A toy quadcopter needs a cover over its flight board that can be taken off alone, with a screwdriver, to reach the plugs. Measured from the floor at the craft's middle, with y to the tail, it stands on the lower shell's rim at z = 17 at nose and tail, between two arm covers 42.3 mm apart, and over two cross bridges and a bar between them, which lie within y = -25.5 to 31.5 and end at z = 22.5, with a 3.4 mm stub on the bar that rises to z = 30.5 at the middle. Screw wells open through the belly at (-11, -34) and (11, 34.4), each with its top at z = 17, a collar on it 3.05 mm inside and 1.2 mm high, and a 1.4 mm screw that reaches 4 mm above z = 17, the propeller tips turn above z = 41, and 200,000 covers are needed a year.

Screws from below leave the visible roof unbroken, so the canopy only needs two short bosses of 2.9 mm over the wells. Each is cored 1.1 mm for the thread, on up toward the roof, which keeps thick plastic away from the outer face.

The material is ABS, injection moulded with walls of about 1 mm and gated at the tail. The form is a crowned roof with bevelled shoulders and a low spine. It peaks just over z = 36, above the stub and over 4 mm lower than the propeller tips, and falls to a blunt point at the nose.

The sides are cut away up to z = 22.65 between y = -25.65 and 31.65. The canopy therefore straddles the bridges with 0.15 mm of play above them and, as the cut narrows upward, 0.09 mm at their outer edges. It bears only on the rim at nose and tail and, with its bosses, on the tops of the two wells. The mould's parting steps with that cut, and no side core is needed.

CAD program (CadQuery, mm):

```python
"""Canopy."""

import math
import cadquery as cq

WALL = 1
DRAFT, LEAST_DRAFT = 1, 0.6
LEAD_IN = 0.3
PLAY = 0.15  # between mouldings
SEAM_Z = 17
PILOT_D = 1.1
DECK_Z = 22.5
BODY_W = 45
NOSE_Y = -46.5
NOSE_R = 14
NOSE_RAKE = 38
TAIL_Y = 44
TAIL_R = 22
TAIL_RAKE = 31
BRIDGES_Y = (-24, 30)
BRIDGE_W = 3
PASSAGE_Y = (BRIDGES_Y[0] - BRIDGE_W / 2 - PLAY, BRIDGES_Y[1] + BRIDGE_W / 2 + PLAY)
CANOPY_W, CANOPY_BEVEL = 42, 4.2
SPINE_W, SPINE_H = 2.8, 0.3
CANOPY = [(-50, 15.3, 3.5, 20.2), (-43, 20.5, 10.7, 20.1), (-35, 25.3, 19.2, 19.8), (-25, 29.8, 26.3, 19.2), (-12, 33.6, 31.6, 18.7), (4, 36, 34.6, 18.5),
          (18, 35.4, 34.1, 18.5), (29, 31.8, 28.6, 18.8), (37, 26, 19.6, 19.6), (46, 16.5, 6, 20)]  # y, ridge, shoulder, half width at the shoulder
CANOPY_SCREWS = [(-11, -34), (11, 34.4)]
CANOPY_BOSS_D, CANOPY_PILOT_TOPS = 2.9, (22.8, 25.3)  # short bosses, cored up to the roof
HUB_TOP = 46


def cos(angle):
    return math.cos(math.radians(angle))


def tan(angle):
    return math.tan(math.radians(angle))


def post(d, z0, z1, lean=DRAFT, mouth=0):
    """A round post or hole, d across at z0, that narrows toward z1; mouth is a lead-in at z0."""
    way = math.copysign(1, z1 - z0)
    start = [(d / 2 + mouth, z0), (d / 2, z0 + way * mouth)] if mouth else [(d / 2, z0)]
    return (
        cq.Workplane("XZ")
        .polyline([(0, z0), *start, (d / 2 - abs(z1 - z0) * tan(lean), z1), (0, z1)])
        .close()
        .revolve(360, (0, 0, 0), (0, 1, 0))
    )


def pilot(z0, z1):
    """A cored hole for a thread-forming screw that enters at z0."""
    return post(PILOT_D, z0, z1, LEAST_DRAFT, LEAD_IN)


def block(x0, x1, y0, y1, z0, z1, lean=LEAST_DRAFT):
    """A rib, wall or pocket that has these sizes at z0 and narrows toward z1."""
    return (
        cq.Workplane("XY", origin=((x0 + x1) / 2, (y0 + y1) / 2, z0))
        .rect(abs(x1 - x0), abs(y1 - y0))
        .extrude(z1 - z0, taper=lean)
    )


def prow_plan(inset=0):
    """The pointed nose and the blunt tail, as wide as the canopy."""
    half = CANOPY_W / 2 - inset
    nose = NOSE_Y + inset - (NOSE_R - inset) * (1 / cos(NOSE_RAKE) - 1)
    tail = TAIL_Y - inset + (TAIL_R - inset) * (1 / cos(TAIL_RAKE) - 1)
    front, rear = nose + half * tan(NOSE_RAKE), tail - half * tan(TAIL_RAKE)
    return (
        cq.Sketch()
        .polygon([(0, nose), (half, front), (half, rear), (0, tail), (-half, rear), (-half, front), (0, nose)])
        .vertices("<Y")
        .fillet(NOSE_R - inset)
        .reset()
        .vertices(">Y")
        .fillet(TAIL_R - inset)
        .reset()
    )


def canopy_form(inset=0):
    """A crowned roof with a spine and bevelled shoulders, trimmed to the nose and the tail."""
    sections = []
    for k, (y, ridge, shoulder, half) in enumerate(CANOPY):
        before, after = CANOPY[max(k - 1, 0)], CANOPY[min(k + 1, len(CANOPY) - 1)]
        slope = [(after[i] - before[i]) / (after[0] - before[0]) for i in (1, 2)]
        ridge, shoulder = ridge - inset * math.hypot(1, slope[0]), shoulder - inset * math.hypot(1, slope[1], 2 * (ridge - shoulder) / half)
        side, half = CANOPY_W / 2 + WALL - inset / 2, half - inset / 2
        section = (
            cq.Workplane("XZ", origin=(0, y, 0))
            .bezier([(-half, shoulder), (-half / 2, ridge), (-SPINE_W / 2, ridge)])
            .lineTo(SPINE_H - SPINE_W / 2, ridge + SPINE_H)
            .lineTo(SPINE_W / 2 - SPINE_H, ridge + SPINE_H)
            .lineTo(SPINE_W / 2, ridge)
            .bezier([(SPINE_W / 2, ridge), (half / 2, ridge), (half, shoulder)])
            .lineTo(side, shoulder - CANOPY_BEVEL)
            .lineTo(side, -SEAM_Z)
            .lineTo(-side, -SEAM_Z)
            .lineTo(-side, shoulder - CANOPY_BEVEL)
            .close()
        )
        sections.append(section.val())
    prow = (
        cq.Workplane("XY", origin=(0, 0, SEAM_Z - inset))
        .placeSketch(prow_plan(inset))
        .extrude(HUB_TOP - SEAM_Z + inset, taper=DRAFT)
    )
    return cq.Workplane(obj=cq.Solid.makeLoft(sections)).intersect(prow)


room = canopy_form(WALL)
for x, y in CANOPY_SCREWS:
    room = room.cut(post(CANOPY_BOSS_D, SEAM_Z, HUB_TOP, -LEAST_DRAFT).translate((x, y, 0)))

canopy = canopy_form().cut(room)
for (x, y), top in zip(CANOPY_SCREWS, CANOPY_PILOT_TOPS):
    canopy = canopy.cut(pilot(SEAM_Z, top).translate((x, y, 0)))
canopy = canopy.cut(block(-BODY_W, BODY_W, *PASSAGE_Y, SEAM_Z, DECK_Z + PLAY, LEAST_DRAFT))  # it straddles the bridges

result = canopy
```
